The signal processor in our optical plug gives off 5.5 W, and this part carries that heat to the metal shell. The chip's top is flat, 11 × 11 mm. Facing it, centred and parallel, is a pedestal of the shell, 10 × 10 mm with 1 mm corner radii. The gap between them is nominally 1.15 mm and varies a little with casting and soldering. The part must fill it without air and without pressing hard on the solder joints: aim for 10 to 25% squeeze. The shell is held below 70 °C, and we can spare 10 K across the gap. It is laid on the pedestal before the board is lowered. One per plug, 100,000 a year.

A gap that varies rules out a thin layer of grease, so I use a soft silicone sheet filled with ceramic, rated 8 W/mK. It clings by its own tack while the board comes down.

The outline copies the pedestal, 10 × 10 mm with 1 mm corners, since any overhang would carry no heat. The drop is 5.5 × 0.00115/(8 × 0.0001) = 8 K, within the 10 K allowed.

At 1.5 mm thick the pad is squeezed by 0.35 mm, or 23%. That favours contact when the gap comes out wide; a gap under 1.125 mm would pass the 25% limit. It is die cut from sheet.

CAD program (FreeCAD, mm):

```python
"""Processor pad."""

import FreeCAD as App
import Part
from FreeCAD import Vector

PAD_T = 1.5
PAD_R = 1
DSP_PAD = (10, 10)

size = DSP_PAD
thickness = PAD_T
r = PAD_R

pad = Part.makeBox(size[0], size[1], thickness, Vector(-size[0] / 2, -size[1] / 2, 0))
vertical_edges = [
    e for e in pad.Edges
    if abs(e.Vertexes[0].Z - e.Vertexes[1].Z) > thickness / 2
]
result = pad.makeFillet(r, vertical_edges)

Part.show(result)
```
